This housing holds the saw's drive wheel and ties gearbox, beam and pivot together. Datum: wheel axis, x right and v up the slope, and depth d behind the cover's face, all in mm. It leans 35° from upright.

- Wheel with band: 326 diameter, d 18 to 57; the band leaves leftward at v ±159.
- Cover: flat, 2 thick, over the open front.
- Gearbox: 180 flange at d 72, 88 spigot.
- Beam: 70 deep, 60 high, underside at v 189, d 2 to 72.
- Bow support, cylinder bracket: one face at d 88, v 158 to 249.
- Motor plate: 16 shaft at v 215, d 115, from x 66 to 210, with circlips outside x 70 and 206.
- Rail bracket: face at x -180, v -40 to 80.
- Rest bolt: vertical, meets it at x -146, v -54, d 96.
- Cover switch: inside the right wall at x 204, v 94 to 130, d 5 to 21; its lead leaves by an M12 gland in the top wall at x 186, d 48.
- Cover catch: under the bottom at x -7, v -190, on M4 screws at d 30 and 42.
- Brush hood: 2 thick, behind the cover's lower left corner, d 2 to 4.

The band pulls the wheel left with 10 kN. Chips and coolant get inside. 400 a year.

Gearbox, beam, pivot support and guide rail must all stand true to the wheel's axis. One grey iron casting, milled from both sides, puts their seats in one piece, and 400 a year pay for a sand pattern.

It is a pan, open toward the cover. Walls left as cast thicken with the draft from about 8 mm at the rim to 10 at the floor; the bottom and the left wall are milled outside and keep 5 to 7, save at the rail bracket. Around the 88 mm bore, bosses bring the 6 mm floor to 16 for the gearbox.

The beam lies in an angle, with a 13 mm seat below and a 16 mm flange behind that also takes the bow support's screws. The band loads this joint with 10 kN x 189 mm = 1.9 kN m. Of its three M10 screws, the outermost holds about 4.2 kN.

The wheel passes the left wall by only 2 mm, so the rail bracket's threads get a pad outside, 10 mm proud. Two lugs carry the motor plate's shaft, and another lands on the rest bolt. Low 8 mm holes drain the coolant.

The model, in CadQuery:

```python
"""Drive box.

The origin lies on the wheel's axis, in the cover's face. x is the brief's x and y its v; z points out of the cover, so z = -d.
"""

import math
import cadquery as cq

DRAFT, STOCK = 1.5, 3  # of the castings: degrees, and what is machined off a face
BED_Y = 288
REST_AT, REST_H = (816, -46), 67  # the bolt on which the bow lands
BOW_SCREW_X, BOW_SCREW_V = (940, 1002), 228
BOW_DOWEL_D, BOW_DOWEL_X, BOW_DOWEL_V = 10, (927, 1015), 203  # reamed through box and support once they are set square; they carry the bow's weight, and the beam shuts them in
LEAN_ANGLE = 35
BLADE_Y = 138
BLADE_T = 0.9
BLADE_MID = 11.5
BRACKET_WEB = 12
BRACKET_SCREW_V = (55, -23)
IDLER_X, WHEEL_CENTRES, WHEEL_D = -178, 1140, 318
DRIVE_X = IDLER_X + WHEEL_CENTRES
BLADE_N, BLADE_R = -43, WHEEL_D / 2 + BLADE_T / 2
COVER_T, BOX_WALL, BOX_FLOOR, BOX_BACK, BOX_BOSS, FLANGE_BACK = 2, 6, -65, -72, -56, -88
BOX_PARTING, BOX_STOCK, BOSS_D = BOX_BACK + 1, 2, 184
BEAM_V, BEAM_WALL = (189, 249), 6
CATCH_T = 0.5
DRIVE_SIDES = (-170, 210)
BRACKET_SEAT, BRACKET_PAD_V = DRIVE_SIDES[0] - 10, (-40, 80)  # the drive wheel leaves room inside for only a thin boss at the upper screw, so a pad outside takes the screws' threads
DRIVE_BOTTOM = (-211, -158)
LEAD_THREAD = (12, 1.5)
LEAD_N = -48
LEAD_WALL = 14.2
CLEAR = {3: 3.4, 4: 4.5, 5: 5.5, 6: 6.6, 8: 9, 10: 11, 12: 13.5}
SWING_V, SWING_N, SWING_LUGS = 215, -115, ((70, 88), (188, 206))  # the motor plate's shaft
CLEVIS_SCREWS = ((818, 232), (864, 200), (818, 172))
DRIVE_FOOT_X = -145
DRIVE_SLANT = math.atan2(DRIVE_BOTTOM[1] - DRIVE_BOTTOM[0], DRIVE_SIDES[1] - DRIVE_FOOT_X)

# From the bow's frame to that of the wheel boxes
LEVEL = cq.Location((0, -BLADE_R, BLADE_N)) * cq.Location((0, 0, 0), (1, 0, 0), LEAN_ANGLE - 90) * cq.Location((0, 0, -BLADE_MID))

# The bottom face: x runs along it, y is the box's z, and the normal points out
BOTTOM = cq.Plane(
    origin=(DRIVE_FOOT_X, DRIVE_BOTTOM[0], 0),
    xDir=(math.cos(DRIVE_SLANT), math.sin(DRIVE_SLANT), 0),
    normal=(math.sin(DRIVE_SLANT), -math.cos(DRIVE_SLANT), 0),
)


def polar(r, angle):
    return r * math.cos(math.radians(angle)), r * math.sin(math.radians(angle))


def level(y, z):
    """y and z in the wheel boxes of a point of the bow."""
    return (LEVEL * cq.Location((0, y, z))).toTuple()[0][1:]


def block(x, y, z):
    """A box between two values on each axis."""
    return cq.Workplane("XY").box(x[1] - x[0], y[1] - y[0], z[1] - z[0], centered=False).translate((x[0], y[0], z[0]))


def rod(d, span, places=((0, 0),)):
    """A cylinder between two heights at each of places."""
    return cq.Workplane("XY", origin=(0, 0, span[0])).pushPoints(list(places)).circle(d / 2).extrude(span[1] - span[0])


def outline(corners):
    """A sketch through corners (u, v) or (u, v, radius)."""
    sketch = cq.Sketch().polygon([c[:2] for c in (*corners, corners[0])])
    for c in corners:
        if len(c) > 2:
            sketch = sketch.vertices(cq.selectors.NearestToPointSelector((c[0], c[1], 0))).fillet(c[2]).reset()
    return sketch


def rounded(w, h, r):
    return cq.Sketch().rect(w, h).vertices().fillet(r).reset()


def prism(shape, span, place=(0, 0), taper=0):
    """A sketch extruded along z: it has its outline at the first value of span, and narrows toward the second."""
    return cq.Workplane("XY", origin=(*place, span[0])).placeSketch(shape).extrude(span[1] - span[0], taper=taper)


def cast_boss(d, foot, top, r=2):
    """A round pad on a casting, blended into the face that it stands on."""
    sunk = foot + math.copysign(1, foot - top)
    profile = outline([(0, sunk), (d / 2 + r + 1, sunk), (d / 2 + r + 1, foot), (d / 2, foot, r), (d / 2 - abs(top - foot) * math.tan(math.radians(5)), top), (0, top)])
    return cq.Workplane("XZ").placeSketch(profile).revolve(360, (0, 0, 0), (0, 1, 0))


def blend(part, r, *ranges):
    """Fillets the edges whose centres lie in one of ranges ((x, x), (y, y), (z, z))."""
    def chosen(edge):
        centre = edge.Center().toTuple()
        return any(all(low <= c <= high for c, (low, high) in zip(centre, spans)) for spans in ranges)

    return part.edges().filter(chosen).fillet(r)


def drive_outline(inset, top):
    left, right = DRIVE_SIDES[0] + inset, DRIVE_SIDES[1] - inset
    return outline([(left, top), (left, -80, 15), (DRIVE_FOOT_X + inset, -120, 15), (DRIVE_FOOT_X + inset, DRIVE_BOTTOM[0] + inset), (right, DRIVE_BOTTOM[1] + inset, 45 - inset), (right, top)])


left, right = DRIVE_SIDES
rim, flange = BOX_STOCK - COVER_T, FLANGE_BACK - BOX_STOCK

# The pan
box = prism(drive_outline(-STOCK, BEAM_V[0] + STOCK), (BOX_PARTING, rim), taper=1)
room = prism(drive_outline(BOX_WALL, BEAM_V[0] - 13), (rim, BOX_FLOOR), taper=1)
room = blend(
    room, 3,
    ((-200, 220), (-220, 200), (BOX_FLOOR - 1, BOX_FLOOR + 1)),
    ((-165, -162), (174, 177), (-40, -20)),
    ((-140, -137), (-206, -203), (-40, -20)),
    ((202, 205), (174, 177), (-40, -20)),
)
box = box.cut(room)

# The angle that takes the beam
angle = (
    cq.Workplane("YZ", origin=(-220, 0, 0))
    .polyline([(136, BOX_PARTING), (158, flange), (260, flange), (260, BOX_BACK + BOX_STOCK), (136, BOX_BACK + BOX_STOCK)])
    .close()
    .extrude(440)
)
angle = angle.intersect(prism(cq.Sketch().rect(right - left, BEAM_V[1] - 130), (BOX_PARTING, flange), ((left + right) / 2, (BEAM_V[1] + 130) / 2), DRAFT))
box = box.union(angle)

box = box.union(cast_boss(BOSS_D, BOX_FLOOR, BOX_BOSS + BOX_STOCK, 4))
box = box.union(prism(rounded(8, 50, 2), (BOX_FLOOR, rim), (right - BOX_WALL, 120), 1))  # pad for the cover switch
box = blend(
    box, 3,
    ((199.95, 205), (90, 150), (BOX_FLOOR - 1, BOX_FLOOR + 3)),
    ((203, 205), (90, 150), (-40, -20)),
)

# The ways of the blade
for low, high in ((147, BEAM_V[0] - 13.5), (-199, -130)):
    box = box.cut(prism(cq.Sketch().rect(left + 10 - 20 + 128 if left > 0 else -128 - (left - 10), high - low), (1, BOX_FLOOR + 4), ((left - 10 - 128) / 2, (low + high) / 2), 1))

box = box.union(prism(rounded(10, 28, 2), (BOX_FLOOR, -8), (left + 8, BRACKET_SCREW_V[0]), 1))
box = box.union(cast_boss(BOSS_D - 4, BOX_PARTING, BOX_BACK - BOX_STOCK))  # pad for the gear case

for x, wide in ((145, 70), (-66, 24)):
    box = box.cut(prism(rounded(wide, 40, 5), (flange, FLANGE_BACK + 10), (x, 220), 5).edges(">Z").fillet(3))

# The lugs of the motor plate's shaft; the first is blended into the flange
tip = [(SWING_V - 20, SWING_N - 20, 12), (SWING_V + 22, SWING_N - 20, 12)]
rise = BOX_STOCK / (FLANGE_BACK - SWING_N + 20)
lug_profiles = (
    [(180, FLANGE_BACK), (180, flange), (SWING_V - 26 + 6 * rise, flange, 3), *tip, (SWING_V + 30 - 8 * rise, flange, 3), (248, flange), (248, FLANGE_BACK)],
    [(SWING_V - 26, FLANGE_BACK), *tip, (SWING_V + 30, FLANGE_BACK)],
)
for x, profile in zip(SWING_LUGS, lug_profiles):
    box = box.union(cq.Workplane("YZ", origin=(x[0] - STOCK, 0, 0)).placeSketch(outline(profile)).extrude(x[1] - x[0] + 2 * STOCK))

# Lands on the rest bolt
lug = REST_AT[1] + BED_Y - BLADE_Y
rest = (
    cq.Workplane("YZ", origin=(-170, 0, 0))
    .polyline([(-72, BOX_BACK + 2), level(lug - 24, REST_H), level(lug + 14, REST_H), (10, BOX_BACK + 2)])
    .close()
    .extrude(50)
)
rest = rest.intersect(prism(cq.Sketch().rect(30, 200), (BOX_FLOOR, -120), (REST_AT[0] - DRIVE_X, 0), DRAFT))
box = box.union(rest)
box = blend(
    box, 3,
    ((-164, -156.5), (40, 70), (BOX_FLOOR - 1, BOX_FLOOR + 3)),
    ((-164.5, -163), (40, 70), (-40, -7)),
    ((-162, -130), (-80, 20), (BOX_PARTING - 0.5, BOX_PARTING + 0.5)),
)
box = box.union(block((BRACKET_SEAT - STOCK, left + 2), (BRACKET_PAD_V[0] - 16, BRACKET_PAD_V[1] + 16), (BOX_PARTING, rim)))

# The rim, the beam's seat and the pockets
box = box.cut(rod(BOSS_D + 4, (BOX_BACK - STOCK, BOX_BACK)))
box = box.cut(block((-220, 220), (-260, 260), (-COVER_T, 1)))
box = box.cut(block((-220, 220), (BEAM_V[0], 260), (BOX_BACK, 0)))
box = box.cut(rod(WHEEL_D + 12, (BOX_BOSS, 0)))  # faces the boss and clears the wheel's flange
box = box.cut(prism(rounded(24, 70, 6), (-32, 0), (right - BOX_WALL - 12, 122)))  # the cover switch's seat
box = box.cut(prism(rounded(80, 95, 6), (-COVER_T - 2.5, 0), (-140, -177.5)))  # the room of the brush hood

# Where the back of the flange is milled, beside and between its lugs
for x in ((-220, SWING_LUGS[0][0]), (SWING_LUGS[0][1], SWING_LUGS[1][0]), (SWING_LUGS[1][1], 260)):
    box = box.cut(block(x, (130, 260), (-140, FLANGE_BACK)))

# Seat of the rail bracket
low, high = BRACKET_PAD_V
seat = outline([(-220, -260), (left, -260), (left, low - 12, 11), (BRACKET_SEAT, low), (BRACKET_SEAT, high), (left, high + 12, 11), (left, 260), (-220, 260)])
box = box.cut(prism(seat, (-100, 0)))

# The bottom, and the screws of its catch
box = box.cut(cq.Workplane(BOTTOM).moveTo(140, -50).rect(500, 100).extrude(5))
box = box.cut(cq.Workplane(BOTTOM).pushPoints([(140, -30), (140, -42)]).circle(2).extrude(CATCH_T - 10))

# Holes in the top wall: the beam's screws and the cable gland
box = box.cut(cq.Workplane("XZ", origin=(0, BEAM_V[0] + BEAM_WALL, 0)).pushPoints([(x, -30) for x in (-135, 30, 160)]).circle(5).extrude(BEAM_WALL + 15))
box = box.cut(cq.Workplane("XZ", origin=(0, BEAM_V[0] + 1, 0)).pushPoints([(186, LEAD_N)]).circle(LEAD_THREAD[0] / 2).extrude(LEAD_WALL + 2))

# Holes in the sides: the cover switch, the rail bracket's screws and pins, and the motor plate's shaft
box = box.cut(cq.Workplane("YZ", origin=(right - BOX_WALL, 0, 0)).pushPoints([(116 - s * 11.1, -12.8 - s * 5.15) for s in (-1, 1)]).circle(1.5).extrude(10))
box = box.cut(cq.Workplane("YZ", origin=(BRACKET_SEAT - BRACKET_WEB, 0, 0)).pushPoints([(v, -35) for v in BRACKET_SCREW_V]).circle(5).extrude(36))
box = box.cut(cq.Workplane("YZ", origin=(BRACKET_SEAT, 0, 0)).pushPoints([(v, -45) for v in (28, 4)]).circle(3).extrude(18))
box = box.cut(cq.Workplane("YZ", origin=(60, 0, 0)).pushPoints([(SWING_V, SWING_N)]).circle(8).extrude(150))

# Holes in the flange: the bow support's screws and dowels, and the cylinder bracket's screws
box = box.cut(rod(12, (FLANGE_BACK, BOX_BACK), [(x - DRIVE_X, BOW_SCREW_V) for x in BOW_SCREW_X]))
box = box.cut(rod(8, (FLANGE_BACK, BOX_BACK), [(x - DRIVE_X, v) for x, v in CLEVIS_SCREWS]))
box = box.cut(rod(BOW_DOWEL_D, (FLANGE_BACK, BOX_BACK), [(x - DRIVE_X, BOW_DOWEL_V) for x in BOW_DOWEL_X]))

# Holes in the floor: a screw that holds the casting while it is milled, a vent, two drains, and the gear case
box = box.cut(rod(8, (BOX_BACK, BOX_BACK + 10), [(186, 122), (-145, 110), (-110, -180), (150, -135)]))
box = box.cut(rod(88, (BOX_BACK, BOX_BOSS)))
box = box.cut(rod(CLEAR[12], (BOX_BACK, BOX_BOSS), [polar(78, a) for a in (20, 160, 270)]))

result = box
```
